One removable carrier holds a mobile robot's control units, 4.5 kg in all, on four rubber mounts with M5 threads at 570 × 230 mm, inside a frame opening of 630 × 285 mm. From its centre (x, y in mm) the units are: arm controller 180 × 245 at (−10, 0), wheel driver 110 × 80 at (−185, 85), brake chopper 28 × 94 at (−278, 45), converter 100 × 40 at (−180, 15), computer 110 × 110 at (175, 70), router 130 × 60 at (190, −35) and safety relay 160 × 50 at (185, −105). Each has a 2 mm flange with two M4 screws at ±(width/2 + 6, depth/2 − 10); a power board at (−198, −70) stands on four M3 posts at 150 × 100 mm, everything is fitted from above, and 100 carriers are needed a year.

Everything must be fitted from above, with no nuts underneath, so the plate carries the threads itself. At 6 mm thick it gives an M4 screw 1.5 diameters of thread, and an M4 × 8 through a 2 mm flange just fills it.

The same thickness keeps it flat. With its own 2.7 kg the load is about 71 N over a 570 mm span, and the middle sags by about 0.5 mm. At 3 mm it would sag by more than 3 mm and leave the screws too little thread.

I choose 6061-T6, laser cut to 610 × 270 mm with 6 mm corner radii. That clears the frame by 7 mm or more all round. Four Ø5.5 mm holes sit over the rubber mounts, fourteen M4 threads take the units and four M3 threads the board's posts. All holes are square to one face, so they are drilled and tapped in one set-up before anodising.

The model, in FreeCAD:

```python
"""Electronics plate."""

import FreeCAD as App
import Part
from FreeCAD import Vector

DECK_PLATE = (610, 270, 6)
DECK_MOUNTS = (570, 230)
POWER_BOARD_AT = (-198, -70)
POWER_POSTS = (150, 100)
UNITS = {
    "Arm controller": ((180, 245, 45), (-10, 0)),
    "Wheel driver": ((110, 80, 35), (-185, 85)),
    "Brake chopper": ((28, 94, 40), (-278, 45)),
    "Converter": ((100, 40, 30), (-180, 15)),
    "Vision computer": ((110, 110, 55), (175, 70)),
    "Radio router": ((130, 60, 25), (190, -35)),
    "Safety relay": ((160, 50, 75), (185, -105)),
}
UNIT_EAR = 12
CLEAR = {2: 2.4, 2.5: 2.9, 3: 3.4, 4: 4.5, 5: 5.5, 6: 6.6, 8: 9}
DOWN = Vector(0, 0, -1)


def corners_of(width, depth, z=0):
    return [(sx * width / 2, sy * depth / 2, z) for sx in (-1, 1) for sy in (-1, 1)]


def rods(d, length, places, along=DOWN):
    return [Part.makeCylinder(d / 2, length, Vector(*p), along) for p in places]


def unit_screws(name, z):
    width, depth, _ = UNITS[name][0]
    return [(side * (width + UNIT_EAR) / 2, side * (depth / 2 - 10), z) for side in (-1, 1)]


thickness = DECK_PLATE[2]

DECK_MOUNT_HOLES = rods(CLEAR[5], thickness, corners_of(*DECK_MOUNTS, thickness))
DECK_PLATE_HOLES = (
    rods(4, thickness, [(at[0] + x, at[1] + y, z) for name, (_, at) in UNITS.items() for x, y, z in unit_screws(name, thickness)])
    + rods(3, thickness, [(POWER_BOARD_AT[0] + x, POWER_BOARD_AT[1] + y, z) for x, y, z in corners_of(*POWER_POSTS, thickness)])
)
holes = DECK_MOUNT_HOLES + DECK_PLATE_HOLES

piece = Part.makeBox(*DECK_PLATE, Vector(-DECK_PLATE[0] / 2, -DECK_PLATE[1] / 2, 0))
piece = piece.makeFillet(6, [e for e in piece.Edges if abs(e.Length - thickness) < 1e-6])
piece = piece.cut(Part.makeCompound(holes))

result = piece
Part.show(result)
```
